- A floor robot looks for stair edges with an infrared lamp and a receiver, side by side on a small board, facing down through a lens. This part keeps the lamp's light from reaching the receiver directly.
- Datum: the seating face under the lens's flange; z up, y along the lens.
- Lens: a pocket 6.6 × 24.6 mm at its mouth, with 1° draft, down to z −5.3. Below that is a 1.2 mm window with a slot through it, 6.3 × 2.1 mm, across the middle.
- Board: its face closes the pocket at z 1.1. Lamp and receiver sit at y ±4, and their solder stands slightly proud.
- On one side, the pocket beyond 8 mm from the middle belongs to connector pins.
- No load; household dust and warmth.
- Three per robot, 300,000 a year.

Light can leak two ways: through the air between lamp and receiver, and sideways inside the lens's window. The part has to block both.

It is a block of black ABS, filled with carbon so that it stops infrared too. It measures 6.4 × 14.4 mm and is 6.3 mm tall, with the pocket's own 1° draft, so it drops in with 0.1 mm a side and stops short of the connector pins. Two tunnels of 4.1 mm look down at y ±4. A 2 mm tongue under the block goes right through the slot and stops all light that runs straight across the window from one tunnel to the other. The lens's side walls, about 1.2 mm thick, still join the window's halves past the tongue's ends, so a little light can creep round and the second leak isn't wholly blocked; the receiver's reading with no floor below has yet to show how much. If it comes near the reading over a dark floor, the robot could miss a stair: then the lens must be made in two halves, each held by the screw at its end, and the tongue must become a black wall between them, as wide as the lens and as tall as block and tongue together.

The board shuts the holder in with 0.1 mm to spare, so it needs no fastening. Shallow counterbores of 4.9 mm clear the solder. A 1.3 mm slot from above cores out the thick middle, which would otherwise sink, and leaves a black wall on each side of it.

The model, in FreeCAD:

```python
"""Cliff holder."""

import math
import FreeCAD as App
import Part
from FreeCAD import Vector

SIDES = (-1, 1)
CLIFF_SIZE = (9, 27)
CLIFF_SEAT = 21.5
CLIFF_FLANGE = 1.1
LENS_WALL, CLIFF_EYES, CLIFF_TUNNEL, CLIFF_DIVIDER = 1.2, 8, 4.1, 2  # lamp and receiver look down two black tunnels
THRESHOLD = 15  # height of the window's underside above the floor, as CLIFF_SEAT is that of the datum

HOLDER_TOP = CLIFF_FLANGE - 0.1
DOWN = Vector(0, 0, -1)


def plate(length, width, z, r=0):
    """Outline of a centred rectangle at height z, with corners of radius r."""
    x, y = length / 2, width / 2
    if not r:
        return Part.makePolygon([Vector(-x, -y, z), Vector(x, -y, z), Vector(x, y, z), Vector(-x, y, z), Vector(-x, -y, z)])
    up = Vector(0, 0, 1)
    return Part.Wire([
        Part.makeLine(Vector(-x + r, -y, z), Vector(x - r, -y, z)),
        Part.makeCircle(r, Vector(x - r, -y + r, z), up, 270, 360),
        Part.makeLine(Vector(x, -y + r, z), Vector(x, y - r, z)),
        Part.makeCircle(r, Vector(x - r, y - r, z), up, 0, 90),
        Part.makeLine(Vector(x - r, y, z), Vector(-x + r, y, z)),
        Part.makeCircle(r, Vector(-x + r, y - r, z), up, 90, 180),
        Part.makeLine(Vector(-x, y - r, z), Vector(-x, -y + r, z)),
        Part.makeCircle(r, Vector(-x + r, -y + r, z), up, 180, 270),
    ])


def prism(length, width, z0, z1, taper, r=0):
    """A plate's outline at z0, drawn to z1 and drafted so that it shrinks on the way."""
    inset = abs(z1 - z0) * math.tan(math.radians(taper))
    start = plate(length, width, z0, r)
    end = plate(length - 2 * inset, width - 2 * inset, z1, r - inset if r else 0)
    return Part.makeLoft([start, end], True, True)


wide, deep = CLIFF_SIZE[0] - 2 * LENS_WALL - 0.2, CLIFF_SEAT - THRESHOLD
height = HOLDER_TOP - (LENS_WALL - deep)

part = prism(wide, CLIFF_EYES + wide, HOLDER_TOP, LENS_WALL - deep, 1, 1)
divider = Part.makeBox(wide - 0.3, CLIFF_DIVIDER, LENS_WALL, Vector(-(wide - 0.3) / 2, -CLIFF_DIVIDER / 2, -deep))
part = part.fuse(divider).removeSplitter()

for side in SIDES:
    eye = Vector(0, side * CLIFF_EYES / 2, HOLDER_TOP)
    end_radius = CLIFF_TUNNEL / 2 - height * math.tan(math.radians(1))
    part = part.cut(Part.makeCone(CLIFF_TUNNEL / 2, end_radius, height, eye, DOWN))
    part = part.cut(Part.makeCylinder((CLIFF_TUNNEL + 0.8) / 2, 0.6, eye, DOWN))  # clears the solder

part = part.cut(prism(wide - 2, 1.3, HOLDER_TOP, 2 * LENS_WALL - deep, 1))

result = part.removeSplitter()
Part.show(result)
```
